Design the end buffer of a small slide table. If power fails on an upright axis, a 4 kg load runs down and lands on it.

- Energy to absorb: 1.6 J. Peak force: under 800 N.
- It stands on the rear face of an aluminium lug, 6 mm wide and 5 mm high, with a 2.5 mm hole right through its middle, 10 mm long. That hole's axis is the datum.
- A flat dog, 6 mm wide, comes straight at the lug. First contact must be 14 mm from it.
- Room from the axis: a moving guide block at 3.7 mm on one side, a wall at 6 mm on the other, a deck 2.5 mm below and the moving table 3.4 mm above.
- It must stay in place without service.
- 1,500 a year, in a small, simple tool.

The energy has to go into a short, thin block, so the material must take large strain at high force. TPU of 95 Shore A does, and it moulds in a simple two-plate tool.

The block is 14 mm long, and 3.5 mm high and 5 mm wide at its foot, within the 5 × 6 mm face of the lug behind it, so it is fully backed. I estimate 7 mm of squeeze, 50 % of its length, with a peak of 510 N, which is 2.2 times the mean force of 1.6 J / 7 mm. Both need a test.

TPU keeps its volume, so the squeezed section grows. A block as large as the lug's face, 6 mm wide and 5 mm high, squeezes by 5.5 mm and grows by 14 / 8.5 = 1.65, or 1.28 each way, to about 7.5 mm wide and 6.3 mm high, and more at the middle. That reaches 3.8 mm toward the guide block, which is at 3.7 mm, and deck and table are only 5.9 mm apart.

So the side toward the guide block is cut back by 1 mm, which leaves 1.7 mm free there, and the block is 1.5 mm lower than the lug. With its draft it averages 4.9 mm wide and 3.4 mm high. It grows by 14 / 7 = 2, or 1.41 each way, to about 6.9 mm wide and 4.8 mm high. If its sides bulge as a parabola, the middle reaches about 7.8 mm wide and 5.4 mm high, and 0.3 mm stays free at the guide block.

The block's middle lies 0.3 mm above the axis, because the table is further from it than the deck. The bulge then reaches 2.4 mm down, where the deck is at 2.5 mm, and 3.0 mm up, where the table is at 3.4 mm. These gaps are small, and a block four times as long as it is high may also bow until deck or table holds it. Bulge and bow need a test too.

A moulded stem, 2.8 mm thick and 5 mm long, presses into the 2.5 mm hole, so no screw or glue is needed. Its tip is chamfered to start it. The block goes in with its cut side toward the guide block, and then lies flush with the lug on the other side. It stands clear of the deck, so only the stem's grip keeps it from turning, and that needs a test as well. The sides have 0.5° of draft, and the long edges are rounded by 0.5 mm.

CAD program (CadQuery, mm):

```python
"""Buffer. It stands on z = 0, with its stem below."""

import cadquery as cq

LANE_W = 6
SIDE_CUT = 1  # off the side toward the guide block, -y, so that the squeezed buffer clears it
LIFT = 0.3  # of the block's middle above the stem's axis, toward the table, -x
BUFFER_H, BUFFER_L, BUFFER_R = 3.5, 14, 0.5  # low enough to swell between deck and table
BUFFER_DRAFT = 0.122  # off each side at the free end, which makes 0.5 degrees
STEM_D, STEM_L, STEM_GRIP = 2.5, 5, 0.3


def section(draft):
    return (
        cq.Sketch()
        .rect(BUFFER_H - 2 * draft, LANE_W - SIDE_CUT - 2 * draft)
        .vertices()
        .fillet(BUFFER_R - draft)
        .reset()
    )


block = (
    cq.Workplane("XY", origin=(-LIFT, SIDE_CUT / 2, 0))
    .placeSketch(section(0), section(BUFFER_DRAFT).moved(cq.Location(cq.Vector(0, 0, BUFFER_L))))
    .loft()
)
stem = cq.Workplane("XY").circle((STEM_D + STEM_GRIP) / 2).extrude(-STEM_L)

result = block.union(stem).faces("<Z").edges().chamfer(BUFFER_R)
```
